A headrest and two shoulder-strap buckles ride on this part, which slides up by 180 mm behind a child's back plate and is clamped by hand. With the upper of two M4 clamp knobs as datum, the second knob is 30 mm below, the plate's top edge 13 mm above, and a guide way of 25.2 × 6.6 mm runs down behind the plate; at the lowest setting the headrest's M4 screws lie at 56 and 80 mm, and the buckles, 33 mm wide and centred 52 mm to either side, have pairs of M4 screws 13 mm apart at 33 mm. When the child slumps, the straps pull forward with 150 N in all, near the buckles' lower edge at 27 mm. Straps rub past it; we build 30 a year.

The worst case is the highest setting, when the straps pull about 194 mm above the plate's edge: 150 × 0.194 = 29 N m. The stem is 24 mm wide and 6 mm thick, less a 5 mm slot for the knobs, so 19 mm carries it at 29,000/(19 × 6²/6) = 254 MPa. That is about where 6061 yields. 7075-T6 has nearly twice the strength.

Everything lies in one plane, so the part is laser cut from sheet, with its M4 threads made in a jig. The edges are brushed before anodising, to spare the straps.

The slot's ends meet the two knobs at the top and bottom of the 180 mm travel, so they serve as stops. A cross yoke, 137 mm wide and 29 mm high, carries both buckles, and the strap anchors rise with the headrest in one setting. Radii of 8 mm ease the corners where yoke and stem meet.

The part in build123d (millimetres):

```python
"""Head stem, at its lowest setting. y is the height above the floor, with the upper clamp knob at y = 808; z points forward, and the face at z = 6 lies on the back plate."""

import math
from functools import cache
from build123d import *

HEAD_PAD_Z = 876
STEM_KNOB_Z, STEM_GUIDE_Z, STEM_SCREWS, STEM_HALF, STEM_T, STEM_TRAVEL = 808, 778, (-12, 12), 12, 6, 180
SHOULDER_X, YOKE_Z = 52, (833, 862)  # the stem's yoke takes the shoulder straps up with the headrest
CAM_BUCKLE = (33, 34)
CAM_HOLES = [(-6.5, 8), (6.5, 8)]
YOKE_SCREWS = [(s * SHOULDER_X + x, YOKE_Z[0] + z) for s in (1, -1) for x, z in CAM_HOLES]
UP = (0, 0, 1)


def outline(*corners):
    """A closed sketch through corners (x, y), or (x, y, radius) where they are rounded."""
    spots, runs = [Vector(c[0], c[1]) for c in corners], []
    for k, corner in enumerate(corners):
        here = spots[k]
        if len(corner) < 3:
            runs.append([here])
            continue
        back, on = (spots[k - 1] - here).normalized(), (spots[(k + 1) % len(spots)] - here).normalized()
        half = math.acos(back.dot(on)) / 2
        leg = corner[2] / math.tan(half)
        runs.append([here + back * leg, here + (back + on).normalized() * (corner[2] / math.sin(half) - corner[2]), here + on * leg])
    return closed(runs)


def around(*circles):
    """A closed sketch of tangents, anticlockwise round circles (x, y, radius); a negative radius is a hollow."""
    normals, runs = [], []
    for a, b in zip(circles, circles[1:] + circles[:1]):
        normals.append(math.atan2(b[1] - a[1], b[0] - a[0]) - math.acos((a[2] - b[2]) / math.dist(a[:2], b[:2])))
    for k, (x, y, r) in enumerate(circles):
        sweep = math.copysign((math.copysign(1, r) * (normals[k] - normals[k - 1])) % math.tau, r)
        turns = [normals[k - 1] + sweep * f for f in ((0, 0.5, 1) if r else (0,))]
        runs.append([Vector(x + r * math.cos(t), y + r * math.sin(t)) for t in turns])
    return closed(runs)


def closed(runs):
    edges = []
    for run, after in zip(runs, runs[1:] + runs[:1]):
        if len(run) == 3:
            edges.append(Edge.make_three_point_arc(*run))
        if (after[0] - run[-1]).length > 1e-6:
            edges.append(Edge.make_line(run[-1], after[0]))
    return Face(Wire(edges))


def both_sides(*corners):
    """An outline that is symmetric about x = 0, from its +x half."""
    return outline(*corners, *[(-c[0], *c[1:]) for c in reversed(corners) if c[0]])


def slot(a, b, wide):
    return around((*a, wide / 2), (*b, wide / 2))


def pad(sketch, start, end, plane=Plane.XY, mode=Mode.ADD):
    """Extrudes a sketch between two places on the axis that stands square to its plane."""
    way = Vector(*map(abs, plane.z_dir))
    extrude(Pos(way * start) * (plane * sketch), end - start, dir=way, mode=mode)


def pocket(sketch, start, end, plane=Plane.XY):
    pad(sketch, start, end, plane, Mode.SUBTRACT)


def spun(profile):
    return Solid.revolve(Face(Wire.make_polygon([(d / 2, 0, z) for d, z in profile])), 360, Axis.Z)


def sink(spots, way, profile):
    tool = spun([(0, 0), *profile] + ([(0, profile[-1][1])] if profile[-1][0] else []))
    add([Plane(spot, z_dir=way).location * tool for spot in spots], mode=Mode.SUBTRACT)


def drilled(spots, way, d, depth):
    sink(spots, way, [(d, 0), (d, depth)])


def at_z(z, spots=((0, 0),)):
    return [(x, y, z) for x, y in spots]


@cache
def make_head_stem():
    reach, (low, high) = SHOULDER_X + CAM_BUCKLE[0] / 2, YOKE_Z
    with BuildPart() as stem:
        pad(both_sides((STEM_HALF, STEM_GUIDE_Z - STEM_TRAVEL - 9, 6), (STEM_HALF, low, 8), (reach, low, 3), (reach, high, 3), (STEM_HALF, high, 8), (STEM_HALF, HEAD_PAD_Z + 22, 6)), 0, STEM_T)
        pocket(slot((0, STEM_GUIDE_Z - STEM_TRAVEL + 0.4), (0, STEM_KNOB_Z - 0.4), 5), 0, STEM_T)
        drilled([(0, HEAD_PAD_Z + y, 0) for y in STEM_SCREWS] + at_z(0, YOKE_SCREWS), UP, 4, STEM_T)
    return stem.part


result = make_head_stem()
```
